- Upper housing of a window robot, lifted by its sides. Datum: glass z = 0, body centre x = y = 0; mm.
- Base rim: z 36, radius 66.6 about y ±70. Screws, 2.6 mm, rise at (±57, ±53) and (±55, ±97).
- Top panel: 85 x 182 x 2, crest z 75, pegs Ø1.3 at (0, 35), (0, -70).
- Board: top face z 64, holes (±18.5, 62). Key at (0, 57); infrared receiver at (0, 74); three Ø3 lights at y 86, pitch 10.7; Ø15 speaker at (0, 104.5).
- Two water tanks: tops z 45, x ±(46 to 64), y ±45; filled through raised windows within y ±34.3.
- M8 socket at y -119.5, sloping 28°. Rope pin Ø4 x 26 at y -130.5, z 29.
- Inner cover: top z 46.5; on it a battery, y 51 to 92, top z 58.5.
- A fan at the centre blows 2 l/s toward ±x; its hood is Ø77, top z 66.2.
- Loads: 100 N on top, 60 N on the socket, 50 N on the key.
- 60,000 a year.

The shell must carry the controls, give the fingers a hold and let the air out. It is injection moulded in ABS with walls of about 2 mm, then painted. It is fed through the deck, where the top panel covers the gate mark.

A recess 124 mm long in each side gives the grip and bares the tank's top for filling. The inner wall of each recess has 11 vents of 2 x 4.6 mm. All 22 open about 200 mm², so 2 l/s leaves at 10 m/s on average. The jets narrow to about 0.6 of the sharp-edged slots, so the air loses 60 / 0.6², or some 170 Pa. One slide forms each row.

Two posts under the deck end 0.3 mm above the inner cover and pass a hand's push to it. Ribs end 0.1 mm above the tanks and keep them down. The socket's hexagonal seat opens uphill, so that it leaves the mould without a slide. Small fingers keep the rope pin in its slots.

The part in CadQuery (millimetres):

```python
"""Shell."""

import cadquery as cq
from math import cos, radians, sin, tan

WALL = 2.0
DRAFT = 0.7
END_Y = 70
SHELL_R = 67.5
SEAM_Z, BAND_Z, CREASE_Z, RIM_Z = 36, 45, 52, 73.5
RIM_OVAL = (39.7, 56.2, 32.7)
CORNER_ANGLE = 75
CROWN_Z, CROWN_ACROSS, CROWN_ALONG = 75, 210, 1500
PANEL_OVAL = (42.5, 61.3, 28)
PANEL_SEAT = 2.1  # the panel and its adhesive
PANEL_PEGS, PEG_D = ((0, 35), (0, -70)), 1.3
RECESS_X, RECESS_Y, RECESS_Z, RECESS_R = 45.9, 62, 51.5, 10
LEDGE_Z, LEDGE_W = 60.5, 0.8  # the wall steps back under the vents
BLEND = 1  # on the band's edge and round the recesses
VENTS, VENT_PITCH, VENT_W, VENT_H, VENT_Z = 11, 7.6, 2, 4.6, 63.9
DECK_POST, DECK_POST_GAP = (13, 43.5), 0.3  # two posts take a hand's push down to the cover, past the battery
CLIP_X, CLIP_Y, CLIP_Z = -12, 22, 67.2  # two forks in the roof carry the top board's lead over the fan's hood
SOUND_Y, SOUND_PITCH, SOUND_D = 104.5, 3.2, 1.4
SPEAKER_D, SPEAKER_H, SPEAKER_Z = 15, 3.5, 57.5
LIGHT_Y = 86
LIGHT_PITCH = 10.7
LIGHT_D = 3
LIGHT_PAD_Z = 67.6
KEY_Y = 57
KEY_R = 5
KEY_STOP_Z = 68
KEY_CORNERS = ((-8.7, -1.7), (8.7, -1.7), (0, 2.6))
RECEIVER_Y = 74
SOCKET_Y = -119.5
SOCKET_SLOPE = 28
SOCKET_AF = 11
SOCKET_SINK = 1.4
SOCKET_PANEL = 1.8
SOCKET_Z = CREASE_Z + (END_Y + SHELL_R - (CREASE_Z - BAND_Z) + SOCKET_Y) * tan(radians(SOCKET_SLOPE))
SOCKET_AT = (
    cq.Location((0, SOCKET_Y, SOCKET_Z))
    * cq.Location((0, 0, 0), (1, 0, 0), SOCKET_SLOPE)
    * cq.Location((0, 0, -SOCKET_SINK))
)
NOTCH_W, NOTCH_Y, NOTCH_BLEND, BRIDGE_Y, BRIDGE_Z = 12, -126, 0.5, -134.3, 43.5
ROPE_PIN_D = 4
ROPE_PIN_Y = -130.5
ROPE_PIN_Z = 29
PLENUM_Z = 43.5
COVER_Z = PLENUM_Z + 1  # over the squeezed gasket
COVER_TOP = COVER_Z + WALL
PILOT = 2.1
BOSS_D = 5.6
SHELL_BOSSES = ((57, 53, 49), (55, 97, 47.5))  # x, y and the height that each screw hole reaches
FORK_GAP = 2.2
FORK_T = 1.3
TANK_TOP = 45
WINDOW = ((47.5, 18.7), (64, 34.3))
TOP_Y = 70
TOP_Z = 62.8
TOP_T = 1.2
TOP_HOLES = ((-18.5, -8), (18.5, -8))


def ruled(*wires):
    return cq.Workplane(obj=cq.Solid.makeLoft(list(wires), True))


def prism(wire, z0, z1):
    """The outline at height 0, as a straight body from z0 to z1."""
    wire = wire.moved(cq.Location((0, 0, z0)))
    return cq.Workplane(obj=cq.Solid.extrudeLinear(wire, [], cq.Vector(0, 0, z1 - z0)))


def drafted(plan, z0, z1, angle=DRAFT):
    """The plan at z0, drawn to z1 and narrowing on the way; a negative angle widens it.

    The plan is a function that gives the outline, grown by an amount.
    """
    grow = -abs(z1 - z0) * tan(radians(angle))
    return ruled(
        plan(0).moved(cq.Location((0, 0, z0))),
        plan(grow).moved(cq.Location((0, 0, z1))),
    )


def turned(*points):
    """A body of revolution about z through (radius, z) corners."""
    return cq.Workplane("XZ").polyline(points).close().revolve(360, (0, 0, 0), (0, 1, 0))


def post(d, z0, z1, angle=DRAFT):
    """A round post of diameter d at z0 that widens toward z1."""
    return turned((0, z0), (d / 2, z0), (d / 2 + abs(z1 - z0) * tan(radians(angle)), z1), (0, z1))


def pilot_hole(z0, z1):
    """The hole for a thread-forming screw, with its lead-in at z0."""
    way, r = (1 if z1 > z0 else -1), PILOT / 2
    return turned(
        (0, z0),
        (r + 0.35, z0),
        (r + 0.03, z0 + 0.4 * way),
        (r + 0.03 - abs(z1 - z0) * tan(radians(0.55)), z1),
        (0, z1),
    )


def rect(x0, x1, y0, y1, radius=0):
    """The plan of a rectangle, for drafted."""

    def plan(grow):
        a, b, c, d = x0 - grow, x1 + grow, y0 - grow, y1 + grow
        wire = cq.Wire.makePolygon([(a, c, 0), (b, c, 0), (b, d, 0), (a, d, 0)], close=True)
        return wire.fillet2D(radius + grow, wire.Vertices()) if radius else wire

    return plan


def both_sides(points):
    return [(way * x, way * y) for way in (1, -1) for x, y in points]


def on_both_sides(body):
    return body.union(body.rotate((0, 0, 0), (0, 0, 1), 180))


def placed(body, points):
    """A copy of the body at each point."""
    shape = body.val()
    return cq.Workplane("XY").pushPoints(points).eachpoint(lambda loc: shape.moved(loc))


def oval(half_width, straight, corner, inset=0, z=0):
    """Two straight sides, four corner arcs and two flatter end arcs."""
    a, r, turn = half_width - inset, corner - inset, radians(CORNER_ANGLE)
    joint = (a - r + r * cos(turn), straight + r * sin(turn))
    middle = (a - r + r * cos(turn / 2), straight + r * sin(turn / 2))
    tip = straight + r + (a - r) * (1 / cos(turn) - tan(turn))
    edges = []
    for way in (1, -1):
        at = lambda x, y: cq.Vector(way * x, way * y, z)
        edges += [
            cq.Edge.makeLine(at(a, -straight), at(a, straight)),
            cq.Edge.makeThreePointArc(at(a, straight), at(*middle), at(*joint)),
            cq.Edge.makeThreePointArc(at(*joint), at(0, tip), at(-joint[0], joint[1])),
            cq.Edge.makeThreePointArc(at(-joint[0], joint[1]), at(-middle[0], middle[1]), at(-a, straight)),
        ]
    return cq.Wire.assembleEdges(edges)


def stadium(r, z=0):
    return oval(r, END_Y, r, z=z)


def crown(depth=0):
    """All that lies under the panel's doubly curved face, or so far below it."""
    half, sections = 72, []
    sag = CROWN_ACROSS - (CROWN_ACROSS**2 - half**2) ** 0.5
    for y in (-150, 0, 150):
        top = CROWN_Z - depth - y * y / (2 * CROWN_ALONG)
        corners = [
            cq.Vector(half, y, top - sag),
            cq.Vector(half, y, 10),
            cq.Vector(-half, y, 10),
            cq.Vector(-half, y, top - sag),
        ]
        arc = cq.Edge.makeThreePointArc(corners[3], cq.Vector(0, y, top), corners[0])
        lines = [cq.Edge.makeLine(p, q) for p, q in zip(corners, corners[1:])]
        sections.append(cq.Wire.assembleEdges([arc, *lines]))
    return cq.Workplane(obj=cq.Solid.makeLoft(sections))


def skin(depth=0):
    """The shell's outer body, or the body so far inside it: band, 45 degree bevel and sloping ends."""
    band, inward, down = 0.9 * depth, 0.575 * depth, 0.85 * depth
    body = ruled(
        stadium(SHELL_R + 0.2 - band, SEAM_Z - depth / 2),
        stadium(SHELL_R - band, BAND_Z + band - inward - down),
        stadium(SHELL_R - (CREASE_Z - BAND_Z) - inward, CREASE_Z - down),
        oval(*RIM_OVAL, inward, RIM_Z - down),
    ).intersect(crown(PANEL_SEAT + depth if depth else 0.15))
    recesses = on_both_sides(recess(depth))
    if depth:
        body = body.cut(recesses)
    else:
        body = body.edges().filter(lambda e: abs(e.Center().z - BAND_Z) < 0.1).fillet(BLEND)
        body = body.cut(recesses).edges().filter(rim(body, recesses)).fillet(BLEND)
    return body.cut(on_both_sides(vent_wall(depth)))


def rim(body, cutter):
    """A test for the edges where a cutter meets the body's skin."""
    surface, tool = body.shells().val(), cutter.val()

    def test(edge):
        middle = cq.Vertex.makeVertex(*edge.positionAt(0.5).toTuple())
        return middle.distance(tool) < 0.01 and middle.distance(surface) < 0.01

    return test


def vent_wall(depth=0):
    """What the recess gains above its ledge."""
    y = RECESS_Y - 1.5 + depth
    return drafted(rect(RECESS_X - LEDGE_W - depth, 95, -y, y, RECESS_R + depth), LEDGE_Z - depth, 90, -1.5)


def recess(depth=0):
    return (
        drafted(rect(RECESS_X - depth, 95, -RECESS_Y - depth, RECESS_Y + depth), RECESS_Z - depth, 90, -1.5)
        .edges()
        .filter(lambda e: e.Center().z < 89 and e.Center().x < 90)
        .fillet(RECESS_R + depth)
    )


def key_plan(grow=0):
    corners = [(x, KEY_Y + y, 0) for x, y in KEY_CORNERS]
    return cq.Wire.makePolygon(corners, close=True).offset2D(KEY_R + grow)[0]


def trapezoid_plan(corners, radius, grow):
    points = [(x, -y, 0) for x, y in corners] + [(x, y, 0) for x, y in corners[::-1]]
    wire = cq.Wire.makePolygon(points, close=True)
    return wire.fillet2D(radius, wire.Vertices()).offset2D(grow)[0]


def notch_plan(grow=0):
    """The rope notch, open toward the socket end."""
    return (
        cq.Workplane("XY", origin=(0, NOTCH_Y - 20, 0))
        .slot2D(40 + 2 * grow, NOTCH_W + 2 * grow, 90)
        .val()
    )


def vent_cutter(x0=RECESS_X - LEDGE_W - WALL - 0.8, x1=RECESS_X + 1):
    return (
        cq.Workplane("YZ", origin=(x0, 0, VENT_Z))
        .rarray(VENT_PITCH, 1, VENTS, 1)
        .rect(VENT_W, VENT_H)
        .extrude(x1 - x0)
        .edges("|X")
        .fillet(0.5)
    )


def socket_cutter():
    """The hexagonal seat, which opens uphill so that it leaves the mould, and the hole for the M8 panel socket."""
    half, rise = SOCKET_AF / 2 + 0.2, 3
    corner = half / cos(radians(30))
    sections = []
    for z, uphill in ((0, 0), (rise, rise * tan(radians(SOCKET_SLOPE + 2)))):
        points = [
            (0, -corner, z),
            (half, -corner / 2, z),
            (half, corner / 2 + uphill, z),
            (0, corner + uphill, z),
            (-half, corner / 2 + uphill, z),
            (-half, -corner / 2, z),
        ]
        sections.append(cq.Wire.makePolygon(points, close=True))
    hole = cq.Workplane("XY").circle(4.1).extrude(-(SOCKET_PANEL + 0.2))
    return cq.Workplane(obj=ruled(*sections).union(hole).val().moved(SOCKET_AT))


room = skin(WALL)
for x, y, top in SHELL_BOSSES:
    places = both_sides([(x, y), (-x, y)])
    room = room.cut(placed(post(BOSS_D, SEAM_Z, 60), places))
    room = room.union(placed(pilot_hole(SEAM_Z, top), places))
places = [(x, TOP_Y + y) for x, y in TOP_HOLES]
room = room.cut(placed(post(BOSS_D, TOP_Z + TOP_T, CROWN_Z), places))
room = room.union(placed(pilot_hole(TOP_Z + TOP_T, TOP_Z + 7), places))
# ribs that hold the tanks down
rib = drafted(rect(50, 60, -0.6, 0.6), TANK_TOP + 0.1, RECESS_Z, -DRAFT)
room = room.cut(placed(on_both_sides(rib), [(0, 38), (0, -38)]))
room = room.cut(
    placed(
        post(3, COVER_TOP + DECK_POST_GAP, CROWN_Z, 0.55),
        [(-DECK_POST[0], DECK_POST[1]), DECK_POST],
    )
)
fork = drafted(rect(-FORK_T / 2, FORK_T / 2, -2, 2), CLIP_Z, CROWN_Z, -DRAFT)
room = room.cut(
    placed(fork, [(CLIP_X + way * (FORK_GAP + FORK_T) / 2, y) for way in (-1, 1) for y in (-CLIP_Y, CLIP_Y)])
)
# speaker cup
r, mouth = SPEAKER_D / 2 + 0.1, SPEAKER_Z - SPEAKER_H
cup = turned(
    (r + 0.3, mouth),
    (r + 1.5, mouth),
    (r + 1.8, CROWN_Z),
    (r - 1.3, CROWN_Z),
    (r - 1, SPEAKER_Z),
    (r, SPEAKER_Z),
    (r, mouth + 0.5),
)
room = room.cut(cup.translate((0, SOUND_Y, 0)))
room = room.cut(drafted(lambda grow: key_plan(2.2 + grow), KEY_STOP_Z, CROWN_Z, -DRAFT))
lights = [(i * LIGHT_PITCH, LIGHT_Y) for i in (-1, 0, 1)]
room = room.cut(placed(post(6, LIGHT_PAD_Z, CROWN_Z), lights))
room = room.cut(drafted(lambda grow: notch_plan(1.6 + grow), SEAM_Z, CROWN_Z, -DRAFT))
seat = turned((0, -SOCKET_PANEL), (6.5, -SOCKET_PANEL), (12, 3), (0, 3))
room = room.cut(cq.Workplane(obj=seat.val().moved(SOCKET_AT)))

tip = -END_Y - SHELL_R
tunnel = (
    drafted(notch_plan, SEAM_Z - 1, CROWN_Z, -DRAFT)
    .cut(drafted(rect(-10, 10, -170, BRIDGE_Y), SEAM_Z - 2, BRIDGE_Z))
    .union(
        cq.Workplane("YZ")
        .polyline([(tip - 0.3, BAND_Z - 4.5), (tip + 2.1, BAND_Z + 2), (tip - 3, BAND_Z + 2)])
        .close()
        .extrude(20, both=True)
    )
)

body = skin()
shell = (
    body.cut(tunnel)
    .edges()
    .filter(lambda e: e.BoundingBox().zmin > BAND_Z + 1)
    .filter(rim(body, tunnel))
    .fillet(NOTCH_BLEND)
)
shell = shell.cut(room)
shell = shell.cut(prism(oval(*PANEL_OVAL, -0.15), 60, 80).cut(crown(PANEL_SEAT)))
# fingers that keep the rope pin down in its slots
finger = drafted(rect(-0.6, 0.6, -1.9, 1.9), ROPE_PIN_Z + ROPE_PIN_D / 2 + 0.1, SEAM_Z + 1, -0.55)
shell = shell.union(placed(finger, [(way * (NOTCH_W + 1.9) / 2, ROPE_PIN_Y) for way in (-1, 1)]))
shell = shell.cut(on_both_sides(prism(trapezoid_plan(WINDOW, 2.2, 0.05), TANK_TOP + 0.2, 58)))
shell = shell.cut(on_both_sides(vent_cutter()))
shell = shell.cut(socket_cutter())
shell = shell.cut(prism(key_plan(0.3), KEY_STOP_Z - 1, CROWN_Z))

sound = (
    cq.Workplane("XY", origin=(0, SOUND_Y, SPEAKER_Z + 1))
    .transformed(rotate=(0, 0, 45))
    .rarray(SOUND_PITCH, SOUND_PITCH, 3, 3)
    .circle(SOUND_D / 2)
    .extrude(20)
)
shell = shell.cut(sound)
for places, radius in (
    (lights, LIGHT_D / 2 + 0.1),
    (PANEL_PEGS, PEG_D / 2 + 0.15),
    ([(0, RECEIVER_Y)], 4),  # the infrared receiver looks through the tinted panel
):
    shell = shell.cut(
        cq.Workplane("XY", origin=(0, 0, SPEAKER_Z + 1)).pushPoints(places).circle(radius).extrude(20)
    )

result = shell
```
